Inside a robot's base, one piece has to guide the battery and carry two electronic units above it. Origin: robot centre on top of the floor plate, y to the rear.

The battery, 150 × 250 × 75 and 4.9 kg, slides in from behind and rests from y = −50 to 200. Foam pads 5 thick, squeezed to 3.5, press on its top. Stop it at the front against a 5 g knock, 240 N.

Above it go a computer (M3 on 128 × 56, centre y = −4, 28 high) and a circuit board (130 × 90 hole pattern, centre y = 150) on clinched standoffs for 4.2 holes.

The floor has M5 threads at (±91, 10) and (±91, 140). Keep inside x = ±102, where slots in the floor begin, and behind y = −58, and leave the computer room under a plate 113 up. Dry. We build 150 a year.

This becomes a tunnel: two legs with feet, and a roof that serves as the shelf. Laser-cut and folded 3 mm galvanised sheet is thick enough to tap M3 for the computer and to hold clinched standoffs.

Inside it is 151 wide, half a millimetre a side for sliding, and 78.5 high, which is the battery plus the squeezed pads. The roof's top lies at 81.5, so the 28 mm computer ends 3.5 under the plate above.

The legs are 190 long and their feet reach x = ±101. The roof runs on to y = 203 to carry the whole board.

At the front the roof folds down into a lip that ends 60 above the floor and overlaps the battery by 15. It stands 0.5 ahead of the battery. A 240 N knock at its edge gives 240 × 20 / (145 × 3² / 6) = 22 MPa.

The model, in CadQuery:

```python
"""Battery cover. A tunnel into which the battery slides from behind; it carries the computer and the power board."""

import cadquery as cq

CASTOR_H = 70
CHASSIS_T = 6
CHASSIS_TOP = CASTOR_H + CHASSIS_T
BATTERY_W, BATTERY_L, BATTERY_H, PAD_T, PAD_SQUEEZE = 150, 250, 75, 5, 1.5
BATTERY_Y = 75
BATTERY_Z = CHASSIS_TOP
COVER_T, COVER_LEG_L, COVER_FOOT, COVER_LIP = 3, 190, 24, 20
COVER_TOP = BATTERY_Z + BATTERY_H + PAD_T - PAD_SQUEEZE + COVER_T
COMPUTER_Y, COMPUTER_HOLES = -4, (128, 56)
POWER_BOARD_Y = 150
POWER_BOARD = (140, 100)
BOARD_MARGIN = 5
CLEARANCE = {3: 3.4, 4: 4.5, 5: 5.5, 6: 6.6, 8: 9}


def grid(w, l, x=0, y=0):
    """The four corners of a hole pattern."""
    return [(x + i * w / 2, y + j * l / 2) for i in (-1, 1) for j in (-1, 1)]


def board_holes(size, x=0, y=0):
    return grid(size[0] - 2 * BOARD_MARGIN, size[1] - 2 * BOARD_MARGIN, x, y)


COVER_SCREWS = grid(BATTERY_W + 32, 130, 0, BATTERY_Y)
COVER_TAPS = {3: grid(*COMPUTER_HOLES, 0, COMPUTER_Y)}

t, top = COVER_T, COVER_TOP - CHASSIS_TOP - COVER_T / 2
x, front = BATTERY_W / 2 + 0.5 + t / 2, BATTERY_Y - BATTERY_L / 2 - 0.5 - t / 2
back = POWER_BOARD_Y + POWER_BOARD[1] / 2 + 3
inner, outer = -t / 2, t / 2  # the two skins of the sheet, from its mid line

# Legs, feet and roof: inside bends of radius t, outside bends of 2 t
cover = (
    cq.Workplane("XZ", origin=(0, BATTERY_Y, 0))
    .polyline([
        (-x - COVER_FOOT, 0), (-x - inner, 0), (-x - inner, top + inner),
        (x + inner, top + inner), (x + inner, 0), (x + COVER_FOOT, 0),
        (x + COVER_FOOT, t), (x + outer, t), (x + outer, top + outer),
        (-x - outer, top + outer), (-x - outer, t), (-x - COVER_FOOT, t),
    ])
    .close()
    .extrude(COVER_LEG_L / 2, both=True)
    .edges("|Y")
    .edges(cq.selectors.BoxSelector((-x - t, -BATTERY_L, t / 2), (x + t, BATTERY_L, top)))
    .fillet(t)
    .edges("|Y and (<Z or >Z)")
    .edges(cq.selectors.BoxSelector((-x - t, -BATTERY_L, -t), (x + t, BATTERY_L, top + t)))
    .fillet(2 * t)
)

# Full-length roof with the front lip
roof = (
    cq.Workplane("YZ")
    .polyline([
        (front + outer, top - COVER_LIP), (front + outer, top + inner), (back, top + inner),
        (back, top + outer), (front + inner, top + outer), (front + inner, top - COVER_LIP),
    ])
    .close()
    .extrude(x - 1.5 * t, both=True)
    .edges("|X")
    .edges(cq.selectors.NearestToPointSelector((0, front + outer, top + inner)))
    .fillet(t)
    .edges("|X and <Y and >Z")
    .fillet(2 * t)
)
cover = cover.union(roof)

for spots, d in (
    (COVER_SCREWS, CLEARANCE[5]),
    (COVER_TAPS[3], 3),
    (board_holes(POWER_BOARD, 0, POWER_BOARD_Y), 4.2),
):
    cover = cover.cut(cq.Workplane("XY").pushPoints(spots).circle(d / 2).extrude(top + t))

result = cover
```
